This lid covers a servo's gears and hangs the servo in its frame. Datum: middle of the servo's underside, z up, mm.

- Case face z 26.4; spigot 38.7 x 18.5 R1.5, up to 28.5, 0.6 cord seal. M2 threads at x ±17.6, y ±7.8.
- Frame: face z 28.4, opening 41.2 x 21, 4 mm fastenings at 48.5 x 10.2, 5.88 N m.
- Gears, largest diameter: x -9.65, 15.4 to z 30.4, then 10 to 33.9, 4.5 to 36; x 10.5, 17.7 to 34.2, then 6.6; x -0.5, 15.4 to 36.
- Bearing at x 10.5: 10 diameter, z 36.5 to 39. Above it, shaft 5.99 with 0.6 cord seal, to z 44.1; the top 4 stays free.
- Pressed bushes, flange faces z 36.1, flanges 0.2, length 1.5: 3.52 outside at x -0.5 (600 N), 2.52 at x -9.65.
- IP67; 3,000 yearly.

Bearing and bush seats must line up, so all of them are milled in one holding from 6061-T6 bar. The part is then anodised with its seats masked. Casting dies would be hard to pay off at 3,000 a year.

The lower gear room has 9.1 mm radii, about 0.3 mm clear of the largest gear, and leaves 1.15 mm side walls. The room above is narrower, which keeps metal round the bushes. The 600 N on the larger one gives 600/(3.5 x 1.3) = 132 MPa in its seat.

The bearing reaches above the 38.7 mm roof, so a boss 13.5 mm across rises to z 40. That leaves 4.1 mm of shaft free. A 6.95 mm gland squeezes the shaft's cord by 20 %.

The ears are 2.5 mm thick, with a short rib on each. Their 4.3 mm holes are open at the ends. Stall puts 5.88/0.0485 = 121 N on each ear. The roof's corners are cut down to z 35.4 for the screw heads.

The model, in CadQuery:

```python
"""Top cover."""

import math
import cadquery as cq

LENGTH, WIDTH, HEIGHT, CORNER_R = 40.7, 20.5, 38.7, 1.5
EDGE = 0.2  # chamfer of the outer edges
LEAD_IN, SEAT_LEAD = 0.15, 0.3  # chamfers: of the bush seats and the gland; of the bearing seat
Z_LEDGE = 26.4
Z_DECK = 27.4
Z_PADS = 28.5
SPIGOT_INSET, SPIGOT_PLAY = 1, 0.04
REBATE_W = 0.48
REBATE_H = 0.75
REBATE_EDGE, REBATE_SLOPE = 0.15, 30  # lead-in, wider than the ring stands proud
REBATE_LEAD = REBATE_EDGE / math.tan(math.radians(REBATE_SLOPE))
SCREW_X, SCREW_Y = 17.6, 7.8
SCREWS = [(i * SCREW_X, j * SCREW_Y) for i in (-1, 1) for j in (-1, 1)]
CASE_CLEAR = 2.2
RELIEF_X = 15.3
RELIEF_Y = 4.9
RELIEF_R = 2.2
RELIEF_EDGE_R = 0.8
RING_SEAT_D = 3.2
RING_SEAT_H = 0.4
STAGE_3 = (0.3, 12, 49, 0.45, -0.45)
STAGE_4 = (0.4, 12, 43, 0.45, -0.45)
X_OUTPUT = 10.5
X_CENTRE = X_OUTPUT - STAGE_4[0] * (STAGE_4[1] + STAGE_4[2]) / 2
X_MOTOR = X_CENTRE - STAGE_3[0] * (STAGE_3[1] + STAGE_3[2]) / 2
SHIM_T = 0.2
RUNNING_PLAY = 0.03
LIGHT_FIT = 0.01
PIN_D = 2
END_BORE = 1.5
PINION_BORE = PIN_D + RUNNING_PLAY
Z_GEAR_1 = Z_DECK + SHIM_T
PINION_1_L = 3
Z_PINION_3 = Z_GEAR_1 + PINION_1_L + SHIM_T
PINION_3_L = 5.2
Z_GEAR_TOP = Z_PINION_3 + PINION_3_L
UPPER_D, UPPER_W = 10, 2.5  # open MR106: outside, width
Z_OUTPUT = 30
COLLAR_TOP = 6.5
Z_UPPER_BEARING = Z_OUTPUT + COLLAR_TOP
CENTRE_BUSH = (PINION_BORE, 3.5, 4.5, 1.5)
END_BUSH = (END_BORE, 2.5, 3.1, 1.5)
FLANGE_T = SHIM_T
REAM_STOCK, REAM_LEAD = 0.2, 0.5  # a reamed blind hole ends in a short piece of its drilled hole
EAR_SPAN, EAR_W, EAR_T, EAR_R, Z_EAR = 54.5, 18.5, 2.5, 2, 28.4
EAR_HOLES, EAR_HOLE_D, EAR_SLOT = (48.5, 10.2), 4.3, 2.8  # standard servo mounting, 48 to 49 x 10 to 10.4
RIB_W, RIB_L, RIB_H = 1.6, 4, 1.5
ROOF_EDGE, BOSS_D, Z_BOSS, BOSS_EDGE, Z_TOP_RELIEF = 0.5, 13.5, 40, 0.6, 35.4  # the shaft stands 4.1 above the boss, for a horn's socket of 4
GEAR_ROOM_R, Z_GEAR_ROOM, UPPER_ROOM_R, UPPER_WHEEL_R = 9.1, 34.6, 5.5, 8.1
END_PLAY = 0.1  # of each gear and of the output's bearings
Z_BUSH = Z_GEAR_TOP + END_PLAY
Z_UPPER_ROOM = Z_BUSH + FLANGE_T
COVER_BUSHES = [(X_CENTRE, CENTRE_BUSH), (X_MOTOR, END_BUSH)]
BEARING_SEAT_D, Z_BEARING_SEAT = UPPER_D + LIGHT_FIT, Z_UPPER_BEARING + UPPER_W + END_PLAY  # G6
GLAND_D, GLAND_H, SHAFT_CLEAR_D = 6.95, 0.6, 6.2  # the shaft ring is squeezed 20 %


def level(z, x=0):
    return cq.Workplane("XY", origin=(x, 0, z))


def under(z, x):
    """A workplane that faces down, for holes drilled from inside."""
    return cq.Workplane(cq.Plane(origin=(x, 0, z), xDir=(1, 0, 0), normal=(0, 0, -1)))


def seat_depth(bush):
    return bush[3] - FLANGE_T


def rounded(length, width, radius):
    return cq.Sketch().rect(length, width).vertices().fillet(radius).reset()


def spigot(grow=0):
    return rounded(LENGTH - 2 * (SPIGOT_INSET - grow), WIDTH - 2 * (SPIGOT_INSET - grow), CORNER_R + grow)


def relieved():
    """The case's top less the four corners, where the screw heads sit."""
    height = HEIGHT - Z_TOP_RELIEF
    return (
        level(Z_TOP_RELIEF)
        .rect(LENGTH, 2 * RELIEF_Y)
        .extrude(height)
        .union(level(Z_TOP_RELIEF).rect(2 * RELIEF_X, WIDTH).extrude(height))
        .edges("|Z and (not (>X or <X or >Y or <Y))")
        .fillet(RELIEF_R)
        .edges("|Z and (>X or <X or >Y or <Y)")
        .fillet(RELIEF_EDGE_R)
        .faces(">Z")
        .edges()
        .chamfer(ROOF_EDGE)
    )


def ears():
    return (
        rounded(EAR_SPAN, EAR_W, EAR_R)
        .rarray(*EAR_HOLES, 2, 2)
        .circle(EAR_HOLE_D / 2, mode="s")
        .reset()
        .rarray(EAR_SPAN, EAR_HOLES[1], 2, 2)
        .rect(EAR_SPAN - EAR_HOLES[0], EAR_SLOT, mode="s")
        .reset()
    )


def gear_slot(z, radius, height):
    return level(z, (X_MOTOR + X_OUTPUT) / 2).slot2D(X_OUTPUT - X_MOTOR + 2 * radius, 2 * radius).extrude(height)


def upper_gear_room():
    """Room for the wheel at x -0.5, the pinion at x -9.65 and the output's collar."""
    height = Z_UPPER_ROOM - Z_GEAR_ROOM
    wheel = level(Z_GEAR_ROOM, X_CENTRE).circle(UPPER_WHEEL_R).extrude(height)
    return gear_slot(Z_GEAR_ROOM, UPPER_ROOM_R, height).union(wheel)


boss = level(HEIGHT, X_OUTPUT).circle(BOSS_D / 2).extrude(Z_BOSS - HEIGHT).faces(">Z").edges().chamfer(BOSS_EDGE)

part = (
    level(Z_LEDGE)
    .placeSketch(rounded(LENGTH, WIDTH, CORNER_R))
    .extrude(Z_TOP_RELIEF - Z_LEDGE)
    .faces("<Z")
    .edges()
    .chamfer(EDGE)
    .union(relieved())
    .union(boss)
    .union(level(Z_EAR).placeSketch(ears()).extrude(EAR_T))
    .union(level(Z_EAR + EAR_T).slot2D(LENGTH + 2 * RIB_L, RIB_W).extrude(RIB_H))
)

# inside: seal rebate, spigot seat and the rooms of the gears
for z, grow, depth in ((Z_LEDGE, REBATE_W, REBATE_H), (Z_LEDGE + REBATE_H, SPIGOT_PLAY, Z_PADS - Z_LEDGE - REBATE_H)):
    part = part.cut(level(z).placeSketch(spigot(grow)).extrude(depth))
    part = part.cut(level(z).placeSketch(spigot(grow + REBATE_EDGE)).extrude(REBATE_LEAD, taper=REBATE_SLOPE))
part = part.cut(gear_slot(Z_LEDGE, GEAR_ROOM_R, Z_GEAR_ROOM - Z_LEDGE))
part = part.cut(upper_gear_room())

# seats of the bushes, the upper bearing and the shaft ring
for x, sizes in COVER_BUSHES:
    part = part.copyWorkplane(under(Z_UPPER_ROOM, x)).cboreHole(
        sizes[1] - REAM_STOCK, sizes[1], seat_depth(sizes), seat_depth(sizes) + REAM_LEAD
    )
part = (
    part.edges("%CIRCLE")
    .filter(lambda e: abs(e.Center().z - Z_UPPER_ROOM) < 0.001 and e.radius() < CENTRE_BUSH[1])
    .chamfer(LEAD_IN)
)
for d, lead, mouth, top in (
    (BEARING_SEAT_D, SEAT_LEAD, Z_UPPER_ROOM, Z_BEARING_SEAT),
    (GLAND_D, LEAD_IN, Z_BEARING_SEAT, Z_BEARING_SEAT + GLAND_H),
):
    part = part.copyWorkplane(under(mouth, X_OUTPUT)).cskHole(d, d + 2 * lead, 90, top - mouth)
part = part.copyWorkplane(level(Z_BOSS, X_OUTPUT)).hole(SHAFT_CLEAR_D, Z_BOSS - Z_BEARING_SEAT)
part = (
    part.copyWorkplane(level(Z_TOP_RELIEF))
    .pushPoints(SCREWS)
    .cboreHole(CASE_CLEAR, RING_SEAT_D, RING_SEAT_H, Z_TOP_RELIEF - Z_PADS)
)

result = part
```
